This is the pressure housing of a compact air cylinder with 30 mm stroke. Distances run rearward from its front face, along the bore.

- Piston: 49.8 mm wide, seal 51 mm free. The seal runs from 18.6 to 51.4 mm; the piston stops on a wall at 55.5.
- Collar: 50.9 mm wide from 6.7 to 7.9, then a 20° cone to 49.9 at 9.3. Its gasket sits at 11, and this step ends at 14.
- A DIN 472 ring, 51 x 2, holds the collar from 4.5.
- Two R1/4 fittings (ISO 7-1, 11 mm of room) on one side feed the bore's ends. Shipping caps there have 16 mm flanges.
- Four M6 socket head screws on a 50 mm square, from either end.
- Round 4 mm switches on all four sides; a 26 x 15 mm label.
- Pressure 1.0 MPa, proof 1.5; 2,945 N on the ring; 0.46 J blows on the wall.
- Room: 70 long, 72 wide, 80 high.
- 10,000 a year.

Switch slots, screw corners and a port ridge all run the full length, so an extrusion in 6063-T6 gives them in one section. It is extruded solid and bored blind, which leaves a 5 mm rear wall and needs no second cover.

Lobes of 7 mm radius round the screws make it 64 mm square, and the faces between them are recessed by 3 mm. The ridge rises to 39 mm from the axis, because an 11.1 mm deep port would break through the 4 mm wall.

The mouth is 51 mm, so the seal passes the ring groove without catching. The 20° cone then squeezes it into the bore. Honing to 50.04 mm allows for the hard anodising, which resists wear.

A 2 mm radius at the rear wall's root spreads the piston's blow. The drillings enter at 14.3 and 53.8 mm, outside the seal's track. The thinnest wall under pressure is the 0.9 mm web between front port and ring groove.

The part in CadQuery (millimetres):

```python
"""Body."""

from math import radians, tan
import cadquery as cq

BORE = 50
FINE_EDGE = 0.2
BORE_RAMP = 20  # degrees, where the piston seal and the gasket enter the bore
SIDE = 64
LENGTH = 60.5
BOLT_PITCH = 50
LOBE_R = (SIDE - BOLT_PITCH) / 2
WAIST_DEPTH, WAIST_W = 3, 38.4  # the recessed faces, between 45 degree ramps
WAIST = SIDE / 2 - WAIST_DEPTH
RIDGE_H = 7
RIDGE_W, RIDGE_LEAN = 19, 5
RIDGE_TOP = SIDE / 2 + RIDGE_H
SLOT_PITCH, SLOT_MOUTH = 29.2, 3.1
SLOT_D, SLOT_SINK = 4.3, 2.2
CORNER_R, LIP_R = 0.8, 0.3
HONED_D = BORE + 0.04  # honed to Ra 0.2; the hard anodising closes it by 0.025, to H8
BOLT_HOLE_D, COUNTERBORE_D, COUNTERBORE_DEPTH = 6.6, 11, 8  # for ISO 4762 M6 from either end
REAR_WALL = 5
FLOOR_Z = LENGTH - REAR_WALL
MOUTH_D, STEP_Z = 51, 7.8  # from here a cone leads the seals into the bore and seats the collar
MOUTH_LEAD = 0.7
RING_GROOVE_D, RING_GROOVE_W, RING_Z = 54, 2.15, 4.5  # groove and edge margin to DIN 472 for a 51 bore
RUN_OUT_D, RUN_OUT_L = 50.4, 3  # for the hone, behind the piston seal's track
FLOOR_R = 2  # root of the rear wall, which takes the piston's blow
PORT_INSET = 10.5
PORT_Z = (PORT_INSET, LENGTH - PORT_INSET)
PORT_D = 13.157
PORT_CORE_D, PORT_DEPTH, PORT_THREAD, PORT_SINK_D, PORT_RELIEF_D = 11.5, 11.1, 7, 14, 13.3
DRILLING_D, DRILLING_OFFSET = 3, 3.8  # from each port's floor into its end of the bore
DRILLING_Z = (PORT_Z[0] + DRILLING_OFFSET, PORT_Z[1] + DRILLING_OFFSET)


def slope(degrees):
    return tan(radians(degrees))


def nearer_axis(edge):
    """The smaller of an upright edge's distances from the X and Y axes."""
    center = edge.Center()
    return min(abs(center.x), abs(center.y))


def body_section():
    """The extruded profile: four lobes, recessed faces, port ridge and eight switch slots."""
    ridge_h = RIDGE_TOP - WAIST
    ridge_foot = RIDGE_W / 2 + ridge_h * slope(RIDGE_LEAN)
    recess_foot = WAIST_W / 2 + WAIST_DEPTH
    recess = (
        cq.Workplane("XY")
        .polyline([(SIDE / 2, -recess_foot), (SIDE / 2, recess_foot), (WAIST, WAIST_W / 2), (WAIST, -WAIST_W / 2)])
        .close()
        .extrude(LENGTH)
    )
    port_ridge = (
        cq.Workplane("XY")
        .polyline([(-ridge_foot, WAIST), (ridge_foot, WAIST), (RIDGE_W / 2, RIDGE_TOP), (-RIDGE_W / 2, RIDGE_TOP)])
        .close()
        .extrude(LENGTH)
    )
    slot_x = WAIST - SLOT_SINK
    slots = (
        cq.Workplane("XY")
        .pushPoints([(slot_x, -SLOT_PITCH / 2), (slot_x, SLOT_PITCH / 2)])
        .circle(SLOT_D / 2)
        .extrude(LENGTH)
        .pushPoints([(slot_x + SLOT_D / 2, -SLOT_PITCH / 2), (slot_x + SLOT_D / 2, SLOT_PITCH / 2)])
        .rect(SLOT_D, SLOT_MOUTH)
        .extrude(LENGTH)
    )

    section = cq.Workplane("XY").rect(SIDE, SIDE).extrude(LENGTH).edges("|Z").fillet(LOBE_R)
    for angle in (0, 90, 180, 270):
        section = section.cut(recess.rotate((0, 0, 0), (0, 0, 1), angle))
    section = section.union(port_ridge)
    section = section.edges("|Z").filter(lambda e: nearer_axis(e) < BOLT_PITCH / 2 - 1).fillet(CORNER_R)
    for angle in (0, 90, 180, 270):
        section = section.cut(slots.rotate((0, 0, 0), (0, 0, 1), angle))
    return section.edges("|Z").filter(lambda e: 1 < abs(nearer_axis(e) - SLOT_PITCH / 2) < 2).fillet(LIP_R)


def on_seat(radius):
    """The point at that radius of the cone between the mouth and the bore."""
    return radius, STEP_Z + (MOUTH_D / 2 - radius) / slope(BORE_RAMP)


def bore_outline(bore=HONED_D):
    """(radius, z) from the body's mouth to its floor, without the ring groove and the floor's root radius."""
    run_out_z, ramp = FLOOR_Z - RUN_OUT_L, (RUN_OUT_D - bore) / 2 / slope(BORE_RAMP)
    return [(MOUTH_D / 2 + MOUTH_LEAD, 0), (MOUTH_D / 2, MOUTH_LEAD), on_seat(MOUTH_D / 2), on_seat(bore / 2),
            (bore / 2, run_out_z - ramp), (RUN_OUT_D / 2, run_out_z), (RUN_OUT_D / 2, FLOOR_Z)]


front = cq.Workplane(cq.Plane(origin=(0, 0, 0), xDir=(1, 0, 0), normal=(0, 0, -1)))
rear = cq.Workplane("XY", origin=(0, 0, LENGTH))
ridge = cq.Workplane("ZX", origin=(0, RIDGE_TOP, 0))

cavity = (
    cq.Workplane("XZ")
    .polyline([(0, 0), *bore_outline(), (0, FLOOR_Z)])
    .close()
    .revolve(360, (0, 0), (0, 1))
    .faces(">Z")
    .edges()
    .fillet(FLOOR_R)
)
ring_groove = cq.Workplane("XY", origin=(0, 0, RING_Z)).circle(RING_GROOVE_D / 2).extrude(RING_GROOVE_W)
body = body_section().cut(cavity).cut(ring_groove)

for end in (front, rear):
    body = (
        body.copyWorkplane(end)
        .rarray(BOLT_PITCH, BOLT_PITCH, 2, 2)
        .cboreHole(BOLT_HOLE_D, COUNTERBORE_D, COUNTERBORE_DEPTH)
        .copyWorkplane(end)
        .rarray(BOLT_PITCH, BOLT_PITCH, 2, 2)
        .cskHole(COUNTERBORE_D, COUNTERBORE_D + 2 * FINE_EDGE, 90, COUNTERBORE_DEPTH)
    )

ports = [(z, 0) for z in PORT_Z]
body = (
    body.copyWorkplane(ridge)
    .pushPoints(ports)
    .hole(PORT_CORE_D, PORT_DEPTH)
    .copyWorkplane(ridge)
    .pushPoints(ports)
    .cskHole(PORT_D, PORT_SINK_D, 90, PORT_THREAD)
    .copyWorkplane(ridge)
    .pushPoints([(z, 0) for z in DRILLING_Z])
    .hole(DRILLING_D, RIDGE_TOP - BORE / 2 + 1)
)
port_reliefs = (
    cq.Workplane("ZX", origin=(0, RIDGE_TOP - PORT_DEPTH, 0))
    .pushPoints(ports)
    .circle(PORT_RELIEF_D / 2)
    .extrude(PORT_DEPTH - PORT_THREAD)
)
body = body.cut(port_reliefs)

result = body
```
